At each end of a mobile robot this piece guides a floating bumper and takes its knocks. Datum: the robot's axis at floor level, y pointing outward.
- Below: a steel bridge, top face 87 high, with M5 screws coming up at x ±22, y 171.
- Above: a 4 mm deck, 206 to 210 high, with an edge notch 16.5 wide whose bottom is at y = 201.
- The bumper plate, 58 wide, has its inner face at y = 219 and moves 3 mm each way.
- It slides on two guides in press-fit bushes, 8.2 mm outside, at x ±21, 134 high. A switch, M8 × 1, sits between them.
- Two rubber buffers, 10 mm high with M6 studs, at x ±14, 114 high, must meet the plate after 3 mm.
- Two upright floor sensors, M8 × 1, at x ±46, y 213.
- Worst knock: 1.6 kN on the buffers together.
- Needed: 4,000 a year.

The knock decides the thickness. Held only at its foot, a web 60 mm wide and 5 mm thick sees 1,600 × 24.5 / 250 mm³ = 157 MPa at the bend, below the 235 MPa yield of S235. In fact a tongue at the top, 16 mm wide, also bears against the bottom of the deck's notch and takes a share. It simply slips into the notch from outside, so no screw is needed there.

The outer face stands at y = 206, which leaves the 10 mm buffers 3 mm from the plate. The web holds the two bush holes and the threads for buffers and switch. Bridge screws and floor sensors have threads in the foot.

The foot widens into two wings for the sensors. They reach y = 222, past the bumper plate's inner face, so the space between them is 72 mm wide and the 58 mm plate moves 7 mm clear on each side. The piece is laser-cut, bent once, tapped and zinc-plated.

CAD program (build123d, mm):

```python
"""Skirt bracket. Guides the bumper and takes its knocks: the foot is screwed to the caster bridge, and the tongue bears in a notch of the deck. Two wings hold drop sensors.

A knock at 0.3 m/s, 2.7 J, squeezes the buffers by 3 mm with 1.6 kN, which is 100 MPa in the web."""

from build123d import *

PLATE_T = 4
BRIDGE_T = 5
DECK_Z = 206
SKIRT_BRACKET_Y, SKIRT_BRACKET_W, SKIRT_BRACKET_SCREW, TONGUE_W = 206, 60, (22, 171), 16
CASTER_H = 82
BUMPER_GUIDE, BUMPER_BUFFER, BUMPER_SWITCH = (21, 134), (14, 114), (0, 134)
BUMPER_BUSH = (6.2, 8.1)
BRIDGE_TOP = CASTER_H + BRIDGE_T
DROP_AT = ((46, 213, 72), (195, 95, 32))


def both(*points):
    """Each point and its mirror image across the centre plane."""
    return [(side * p[0], *p[1:]) for p in points for side in ((1, -1) if p[0] else (1,))]


def mirrored(*half):
    """A closed outline from its right half."""
    return [*half, *((-x, y) for x, y in reversed(half) if x)]


def facing(x, y, z):
    """A plane that faces -Y, toward the robot's axis."""
    return Plane((x, y, z), (1, 0, 0), (0, -1, 0))


def corner(sketch, *points):
    return [sketch.vertices().sort_by_distance((*p, 0))[0] for p in points]


def bent_section(plane, t, *points):
    """The section of a sheet t thick along that centre line, bent with an inside radius of t."""
    line = [Vector(p) for p in points]
    ways = [(b - a).normalized() for a, b in zip(line, line[1:])]
    turns = list(zip([ways[0], *ways], [*ways, ways[-1]]))
    mitres = [Vector(-(a + b).Y, (a + b).X) * (t / 2 / (1 + a.dot(b))) for a, b in turns]
    left, right = ([tuple(p + m * side)[:2] for p, m in zip(line, mitres)] for side in (1, -1))
    with BuildSketch(plane) as sketch:
        Polygon(*right, *left[::-1], align=None)
        for k, (a, b) in enumerate(turns[1:-1], 1):
            inside, outside = (left, right) if a.cross(b).Z > 0 else (right, left)
            fillet(corner(sketch, inside[k]), t)
            fillet(corner(sketch, outside[k]), 2 * t)
    return sketch.sketch


def holes(plane, d, points, depth=PLATE_T):
    with Locations(*[plane.location * Pos(*p) for p in points]):
        Hole(d / 2, depth)


def level(z):
    return Plane.XY.offset(z)


BRACKET_FACE = Plane((0, SKIRT_BRACKET_Y, 0), (-1, 0, 0), (0, 1, 0))

web, foot, shoulder = SKIRT_BRACKET_Y - BRIDGE_T / 2, BRIDGE_TOP + BRIDGE_T / 2, DECK_Z - 0.5
half, heel, relief, (x, y, _) = SKIRT_BRACKET_W / 2, SKIRT_BRACKET_SCREW[1] - 8, SKIRT_BRACKET_Y - 16, DROP_AT[0]
with BuildPart() as part:
    with BuildSketch(level(BRIDGE_TOP)) as wings:
        Polygon(*mirrored((half, heel), (x + 10, relief), (x + 10, y + 9), (x - 10, y + 9), (x - 10, relief)), align=None)
        fillet(wings.vertices(), 2.5)
    extrude(amount=BRIDGE_T)
    extrude(bent_section(Plane.YZ, BRIDGE_T, (relief - 5, foot), (web, foot), (web, shoulder)), half, both=True)
    with BuildSketch(facing(0, SKIRT_BRACKET_Y, shoulder)) as tongue:
        Rectangle(TONGUE_W, PLATE_T, align=(Align.CENTER, Align.MIN))
        chamfer(tongue.vertices().group_by(Axis.Y)[-1], 1)
    extrude(amount=BRIDGE_T)
    holes(level(foot), 5, both(SKIRT_BRACKET_SCREW))
    holes(level(foot), 8, both((x, y)))
    for d, at in ((BUMPER_BUSH[1], BUMPER_GUIDE), (6, BUMPER_BUFFER), (8, BUMPER_SWITCH)):
        holes(BRACKET_FACE, d, both(at), BRIDGE_T)

result = part.part
```
